Background: the upright of a caddy for a pool cleaning robot. It joins a moulded tower at the base to a moulded head with the grip, and ships as a loose piece. Heights run along the column from its foot.

Requirements:
- It leans 6° forward and stands on a level sole, in a groove for a profile 90 mm wide and 50 mm deep with 12 mm chamfers.
- Two rows of M5 bolts, at 90 and 190 mm, 24 mm either side of the middle, clamp its rear wall to the tower. Their heads are 9.5 mm across, and the tower leaves the front free.
- The head's neck continues the same outline from 617 mm. Its plug, 86.1 x 46.1 mm, reaches 56 mm down inside. Two M5 bolts pass right through at 587 mm, at the same spacing.
- 60 N rearward at 915 mm when the caddy is tipped.
- Outdoors, splashed with chlorinated water; 40,000 a year.

Stiffness decides the material. From the upper bolts to the grip is 725 mm. Over that length an aluminium tube of this outline bends 0.6 mm under 60 N, while a PP one with 3 mm walls would bend about 20 mm.

One constant section suits an extrusion in 6063-T6. The wall is 1.8 mm, which leaves 0.15 mm round the head's plug. At the upper bolts the moment is 60 x 0.725 = 43.5 N m, and the stress beside the holes is about 7 MPa, far below yield.

The profile is sawn to 617 mm with its foot cut 6° aslant, so that it stands flat on the sole. Six 5.5 mm holes go through both walls. At the two lower rows the front holes are opened to 10.5 mm: a bolt's head passes through and seats inside, on the rear wall. Powder coating protects the metal from pool water.

CAD program (build123d, mm):

```python
"""Column."""

from math import radians, sin, tan
from build123d import *

DRAFT = 0.6
SIDES = (-1, 1)
TOP = Plane.XY
FRONT = Plane.XZ


def slope(angle):
    return tan(radians(angle))


def mirrored(half):
    """A whole outline from the corners of its right half."""
    return [*half, *((-p[0], *p[1:]) for p in half[::-1] if p[0])]


def inset(corners, by):
    """Corners (u, v, radius) moved inward by one distance, or by one for each edge."""
    n = len(corners)
    by = by if isinstance(by, list) else [by] * n
    at = [Vector(*p[:2]) for p in corners]
    way = 1 if sum(at[k - 1].cross(at[k]).Z for k in range(n)) > 0 else -1
    out = []
    for k, p in enumerate(corners):
        a, b = (at[k] - at[k - 1]).normalized(), (at[(k + 1) % n] - at[k]).normalized()
        turn = a.cross(b).Z
        move = (b * by[k - 1] - a * by[k]) * (way / turn) if abs(turn) > 1e-6 else Vector(-a.Y, a.X) * (way * by[k])
        r = p[2] if len(p) > 2 else 0
        out.append((p[0] + move.X, p[1] + move.Y, r and max(r - (by[k] + by[k - 1]) / 2 * (1 if turn * way > 0 else -1), 0.3)))
    return out


def outline(corners, h=0):
    """A closed wire at height h through corners (u, v, radius)."""
    at, ends = [Vector(p[0], p[1], h) for p in corners], []
    for k, p in enumerate(corners):
        a, b = (at[k - 1] - at[k]).normalized(), (at[(k + 1) % len(at)] - at[k]).normalized()
        r, half = p[2] if len(p) > 2 else 0, radians(a.get_angle(b)) / 2
        ends.append((at[k] + a * (r / tan(half)), at[k] + (a + b).normalized() * (r / sin(half) - r), at[k] + b * (r / tan(half))) if r else (at[k],))
    edges = []
    for k, end in enumerate(ends):
        edges += [Edge.make_three_point_arc(*end)] if len(end) > 1 else []
        edges.append(Edge.make_line(end[-1], ends[(k + 1) % len(ends)][0]))
    return Wire(edges)


def turned(profile, at=(0, 0), on=TOP):
    """A profile (r, height, radius) revolved about the plane's normal."""
    return on * (Pos(*at) * Solid.revolve(Plane.XZ * Face(outline(profile)), 360, Axis.Z))


def peg(d, h0, h1, at=(0, 0), draft=DRAFT, on=TOP):
    """A round of diameter d at h0 that narrows toward h1: a boss, or the pin that cores a hole."""
    return turned([(0, h0), (d / 2, h0), (d / 2 - abs(h1 - h0) * slope(draft), h1), (0, h1)], at, on)


def rod(d, h0, h1, at=(0, 0), on=TOP):
    return peg(d, h0, h1, at, 0, on)


def cut(*shapes):
    """Takes the shapes out of the piece being built."""
    add(list(shapes), clean=False, mode=Mode.SUBTRACT)


COLUMN_LEAN = 6
COLUMN, COLUMN_WALL, COLUMN_H = (45, 25, 12), 1.8, 617  # half its width and depth, and its chamfer
COLUMN_BOLTS, BOLT_X, BOLT_HOLE, ACCESS_HOLE = (90, 190, 587), 24, 5.5, 10.5  # heights


def column_section(less=0, y=0, depth=COLUMN[1]):
    x, _, c = COLUMN
    return inset(mirrored([(x - c, y - depth, 4), (x, y - depth + c, 4), (x, y + depth - c, 4), (x - c, y + depth, 4)]), less)


def bolt_line(x, h, d, y0=-40, y1=40):
    return rod(d, -y0, -y1, (x, h), FRONT)


with BuildPart() as column:
    with BuildSketch(Plane.XY.offset(COLUMN_H)):
        add(Face(outline(column_section())))
        add(Face(outline(column_section(COLUMN_WALL))), mode=Mode.SUBTRACT)
    extrude(amount=-COLUMN_H - 5)
    split(bisect_by=Plane.XY.rotated((-COLUMN_LEAN, 0, 0)))
    cut(*(bolt_line(s * BOLT_X, h, BOLT_HOLE) for s in SIDES for h in COLUMN_BOLTS))
    cut(*(bolt_line(s * BOLT_X, h, ACCESS_HOLE, y1=0) for s in SIDES for h in COLUMN_BOLTS[:2]))

result = column.part
```
